- Centres a cutting head on a robot's tool flange each time it is refitted.
- Datum: the joint between the two faces.
- The flange has a 31.5 H7 recess, 6 deep. The head's mount has one of the same diameter, 4 deep.
- Four M6 screws on a 50 circle clamp the joint, and a pin sets the angle.
- Both faces must close fully.
- It goes in and out by hand, perhaps dozens of times.
- One per robot, 300 a year.

Two equal recesses face each other, so a loose ring can fill both, and neither part needs a spigot that could be knocked. The screws carry the load by friction; the ring only places the head.

It is turned from C45 in two chuckings. Steel keeps its edge through many changes where aluminium would bruise. The outside is 31.46, a slip of 0.04 in the recess, close enough to centre and loose enough for fingers.

The recesses add up to 10 of depth. At 9.8 high the ring can't hold the faces apart. Its outer edges have 0.6 chamfers to find the way in. A 20 bore takes out 24 g.

CAD program (build123d, mm):

```python
"""Centring ring. z = 0 is its end on the floor of the flange's recess, 6 from the joint; z points to the head."""

import math
from build123d import *

def band(inner, outer, start, end, edge=0):
    """The profile of a ring between two diameters."""
    broken = (-edge,) if edge else ()
    return [(inner / 2, start), (outer / 2, start, *broken), (outer / 2, end, *broken), (inner / 2, end)]


SLIP = 0.04  # comes off the ring's outside diameter
ISO_RECESS = 31.5
CENTRING_PROFILE = band(20, ISO_RECESS - SLIP, 0, 9.8, 0.6)


def corners(points):
    """The outline with each chamfer written out as two corners."""
    out = []
    for before, p, after in zip(points[-1:] + points, points, points[1:] + points[:1]):
        if len(p) > 2 and p[2] < 0:
            out += [tuple(p[i] - p[2] * (q[i] - p[i]) / math.dist(p[:2], q[:2]) for i in (0, 1)) for q in (before, after)]
        else:
            out.append(p)
    return out


def outline(points, plane=Plane.XY):
    with BuildSketch(plane) as sketch:
        Polygon(*[p[:2] for p in corners(points)], align=None)
        for u, v, radius in (p for p in corners(points) if len(p) > 2):
            fillet(sketch.vertices().sort_by_distance((u, v, 0))[0], radius)
    return sketch.sketch


def turn(profile, plane=Plane.XY, at=(0, 0), mode=Mode.ADD):
    """Revolves a profile of (radius, height) about the normal of a plane."""
    place = plane.location * Pos(*at)
    revolve(place * outline(profile, Plane.XZ), Axis(place.position, plane.z_dir), mode=mode)


with BuildPart() as centring:
    turn(CENTRING_PROFILE)

result = centring.part
```
